Design the conductor that carries the induced current in a four-pole, 60 Hz motor rotor. The laminated core is 53.5 mm across and 60 mm long. It has 18 closed slots of about 31 mm² each, between radii 15.7 and 26.4 mm, twisted by 15° from end to end. A 19.5 mm shaft is fitted through the core later. The finished rotor slides in through the stator's 54 mm bore. Beyond each end face there is room for 18 mm of length inside a radius of 27.7 mm, where the stator's slot wedges and coil sides begin. The rotor must run at 1,650 rpm or more at 186 W, needs a means of balancing, and should stir the enclosed air. Volume is 20,000 a year.

Slip rises with the cage's resistance, and 1,650 rpm allows only 8%. The cage is listed under A380, but the melt must be 99.7% rotor aluminium of at least 59% IACS; ordinary casting alloy conducts less than half as well. Die casting through the core fills the twisted slots and joins bars and rings in one shot.

Each end ring spans radii 14 to 26.5 mm, so it covers the slots fully and stays clear of the shaft. It is 9 mm long, about 109 mm² in section. With 18 bars and four poles a ring carries 1/(2 sin 20°) = 1.46 times a bar's current, which asks for only 45 mm² at equal density.

Six vanes 5 mm high on each ring stir the air, and six posts between them serve for balancing. Rings, vanes and posts are drafted to leave the die. Each end stands out 14 mm.

The part in CadQuery (millimetres):

```python
"""Cage."""

import cadquery as cq

CORE_L = 60
BARS, BAR_IN, BAR_OUT, SKEW, RING_L, VANE_L, VANE_R = 18, 16.5, 24.1, 15, 9, 5, 20


def rotor_bars():
    """Skewed bars in closed, drop-shaped slots."""
    bar = (
        cq.Workplane("XY")
        .moveTo(BAR_IN, -0.9)
        .lineTo(BAR_OUT, -2)
        .tangentArcPoint((BAR_OUT, 2), relative=False)
        .lineTo(BAR_IN, 0.9)
        .tangentArcPoint((BAR_IN, -0.9), relative=False)
        .close()
        .twistExtrude(CORE_L, SKEW)
        .val()
    )
    return cq.Workplane("XY").polarArray(0, 0, 360, BARS).eachpoint(lambda loc: bar.moved(loc))


def end_rings():
    ring = (
        cq.Workplane("XZ")
        .polyline([(14, CORE_L), (26.5, CORE_L), (26.2, CORE_L + RING_L), (14.5, CORE_L + RING_L)])
        .close()
        .revolve(360, (0, 0, 0), (0, 1, 0))
        .faces(">Z")
        .edges()
        .fillet(0.8)
    )

    # vanes, and posts to balance by
    top = cq.Workplane("XY", origin=(0, 0, CORE_L + RING_L))
    vanes = (
        top.polarArray(VANE_R, 0, 360, 6)
        .rect(9 - 2 * 1, 2.6 - 2 * 1)
        .offset2D(1)
        .extrude(VANE_L, taper=3)
    )
    posts = (
        cq.Workplane("XY", origin=(0, 0, CORE_L + RING_L))
        .polarArray(VANE_R, 30, 360, 6)
        .circle(1.8)
        .extrude(VANE_L, taper=3)
    )

    ring = ring.union(vanes).union(posts)
    return ring.union(ring.mirror("XY", (0, 0, CORE_L / 2)))


result = end_rings().union(rotor_bars())
```
